A spraying drone keeps its avionics on top of its centre body, under a removable cover. Design that cover. Origin: body centre, z = 0 on the arm axes.

- The body's top face is at z = 28. Its outline has corners at (±142, ±27), (±117, ±62), (±110, ±100.5) and (±42, ±139.7).
- A foam seal, 3 mm thick, lies on the rim and must be squeezed to about 2 mm.
- M3 threaded inserts sit flush in the top face at (±35, ±123) and (±103, ±57).
- The tallest unit reaches z = 47.5 in the middle. A satellite antenna at y = 72 must see the sky through the cover.
- Rubber collars on six arm tubes stand against the body's sides, and a camera on its nose (+y). Their tops are at z = 24.
- Nothing may stand above z = 95.
- Sun, rain, chemical mist and daily hosing. 2,000 a year.

The antenna rules out metal, and the sun rules out plastics that chalk quickly. I mould the canopy in ASA, 2.5 mm thick, which suits 2,000 a year.

The seal needs a defined squeeze, whatever the screws' torque. Eight bosses therefore stand directly on the body at z = 28, while an inner ledge stops at z = 30. That leaves 2 mm for the 3 mm foam. The bosses' holes taper from 4.3 to 3.9 mm and give the M3 screws room when the plastic grows in the sun. The screw heads sit in recesses with their floors at z = 46.5. These eight holes lie inside the foam seal: under a bare head, hosing water can creep down to the avionics. Each head therefore presses on an EPDM washer, 3 mm inside, 6 mm outside and 1 mm thick, which fits the 6.2 mm recess. The canopy is held down on its bosses, and each screw is turned until its head touches the washer, then half a turn more. At M3's pitch of 0.5 mm that squeezes the rubber by 0.25 mm, a quarter of its thickness; much more would crush it.

The skirt overhangs the body and sheds water past the joint. It ends at z = 26, which clears the collars and the camera by 2 mm. Only at the tail does a lip reach lower, to z = 3. Its sides slant between the collars of the two rear arms, which are 48 mm across. The lip's half width is 44 mm at its foot and 60 mm at z = 26, which clears both collars by over 2 mm; with 68 mm there, the sides would cut about 1.4 mm into them.

A crowned spine and two raised flanks stiffen the top. The crown is at z = 80, well above the avionics. Skirt and bosses are drafted, so the mould needs no side movement there.

The part in CadQuery (millimetres):

```python
"""Canopy."""

import math
import cadquery as cq

FINE_DRAFT = 0.6
BODY_FLAT = 142  # the faces from which the arms leave
BODY_SIDE, BODY_NOTCH, BODY_DIAGONAL = 27, (117, 62), (-45, 33.5)
BODY_TOP = 28
CANOPY_WALL = 2.5
CANOPY_LIP, CANOPY_RIM, CANOPY_LEDGE = 3, 26, 30
CANOPY_STEPS = ((-4.3, CANOPY_LIP), (-2.8, 31), (8, 47), (36, 57))  # inset from the body's outline, height
CANOPY_WING = ((56, -94), (100, -38), (104, 22), (54, 92))
CANOPY_WING_STEPS = ((0, 49), (21, 65))  # the raised flanks beside the spine
CANOPY_SPINE = ((-126, 40, 32, 46, 48), (-95, 72, 54, 60, 65), (-40, 88, 62, 69, 77), (15, 86, 58, 72, 80),
                (70, 74, 46, 69, 75), (104, 56, 36, 59, 63), (127, 38, 28, 45, 47))  # y, half foot, half top, crease, crown
CANOPY_TAIL = (44, 60)  # half widths of the lip that hangs over the tail, between the rear arms' collars
CANOPY_SCREW_AT, CANOPY_SEAT, CANOPY_BOSS, CANOPY_HOLE = ((35, 123), (103, 57)), 46.5, 7.4, 4.3


def tan(degrees):
    return math.tan(math.radians(degrees))


def turned(angle, along, across=0):
    c, s = math.cos(math.radians(angle)), math.sin(math.radians(angle))
    return along * c - across * s, along * s + across * c


def both_sides(points):
    """A closed outline from its +x half, given from tail to nose."""
    return [*points, *((-x, y) for x, y in reversed(points))]


def four_ways(points):
    return [(sx * x, sy * y) for x, y in points for sx in (1, -1) for sy in (1, -1)]


def inset(points, by):
    """An anticlockwise polygon with all its edges moved inward."""
    out = []
    for a, b, c in zip([points[-1], *points], points, [*points[1:], points[0]]):
        m, n = (cq.Vector(p[1] - q[1], q[0] - p[0], 0).normalized() for p, q in ((a, b), (b, c)))
        shift = (m + n) * (by / (1 + m.dot(n)))
        out.append((b[0] + shift.x, b[1] + shift.y))
    return out


def faceted(rings):
    """A solid of plane facets through polygons (points, z) whose edges are parallel."""
    rings = [[cq.Vector(x, y, z) for x, y in points] for points, z in rings]
    sides = [[a[i - 1], a[i], b[i], b[i - 1]] for a, b in zip(rings, rings[1:]) for i in range(len(a))]
    faces = [cq.Face.makeFromWires(cq.Wire.makePolygon(corners, close=True))
             for corners in (rings[0][::-1], *sides, rings[-1])]
    return cq.Workplane(obj=cq.Solid.makeSolid(cq.Shell.makeShell(faces)))


def stepped(outline, steps):
    """An outline, moved inward by so much at each height."""
    return faceted([(inset(outline, by), z) for by, z in sorted(steps, key=lambda step: step[1])])


def rod(start, end, d, draft):
    """A round bar between two points; with draft it narrows toward the second."""
    way = cq.Vector(*end) - cq.Vector(*start)
    return cq.Workplane(obj=cq.Solid.makeCone(d / 2, d / 2 - way.Length * tan(draft), way.Length, cq.Vector(*start), way))


_CORNERS = [(BODY_FLAT, BODY_SIDE), BODY_NOTCH, *(turned(60, BODY_FLAT, across) for across in BODY_DIAGONAL)]
BODY_OUTLINE = both_sides([*((x, -y) for x, y in reversed(_CORNERS)), *_CORNERS])
CANOPY_SCREWS = four_ways(CANOPY_SCREW_AT)


def canopy_skin(wall=0):
    """The canopy's outer body or, with wall, the room so far inside it."""
    lean = ((1, 0.4), (1, 0.3), (0.6, 0.85), (0.2, 1))  # how far each step moves in and down, in walls
    steps = [(by + inward * wall, z - down * wall) for (by, z), (inward, down) in zip(CANOPY_STEPS, lean)]
    (foot, low), (crest, high) = CANOPY_WING_STEPS
    sections = []
    for y, base, half, crease, crown in CANOPY_SPINE:
        b, t, drop = base - 0.6 * wall, half - 0.4 * wall, wall * (1.15 if abs(y) > 90 else 1.02)
        sections.append(
            cq.Workplane("XZ", origin=(0, y - math.copysign(wall, y) * (abs(y) > 120), 0))
            .moveTo(-t, crease - drop)
            .lineTo(-b, 40 - drop)
            .lineTo(b, 40 - drop)
            .lineTo(t, crease - drop)
            .threePointArc((0, crown - drop), (-t, crease - drop))
            .close()
            .val()
        )
    return (
        cq.Workplane(obj=cq.Solid.makeLoft(sections))
        .union(stepped(BODY_OUTLINE, steps))
        .union(stepped(both_sides(CANOPY_WING), ((foot + 0.35 * wall, low - wall), (crest + 0.35 * wall, high - wall))))
    )


def make_canopy():
    narrow, wide = CANOPY_TAIL
    # what is cut from the skirt, all round but for the tail
    tail = (
        cq.Workplane("XZ", origin=(0, -100, 0))
        .polyline([(-narrow, CANOPY_LIP), (narrow, CANOPY_LIP), (wide, CANOPY_RIM), (-wide, CANOPY_RIM)])
        .close()
        .extrude(100)
    )
    skirt = cq.Workplane("XY").box(400, 400, CANOPY_RIM, centered=(True, True, False)).cut(tail)
    # presses the seal
    ledge = stepped(BODY_OUTLINE, ((-2, CANOPY_LEDGE), (-2, 31), (2, 37.5))).cut(
        stepped(BODY_OUTLINE, ((1.9, CANOPY_LEDGE), (2.1, 38)))
    )
    canopy = canopy_skin().cut(canopy_skin(CANOPY_WALL)).cut(skirt).union(ledge)
    room = stepped(BODY_OUTLINE, [(by, z - 0.8) for by, z in CANOPY_STEPS])
    for at in CANOPY_SCREWS:
        boss = rod((*at, BODY_TOP), (*at, CANOPY_SEAT + CANOPY_WALL), CANOPY_BOSS, -FINE_DRAFT)
        canopy = canopy.union(boss.intersect(room))
    for at in CANOPY_SCREWS:
        canopy = canopy.cut(rod((*at, BODY_TOP), (*at, CANOPY_SEAT), CANOPY_HOLE, FINE_DRAFT))
        canopy = canopy.cut(rod((*at, CANOPY_SEAT), (*at, CANOPY_SEAT + 12), 6.2, -3))  # for head and rubber washer
    return canopy


result = make_canopy()
```
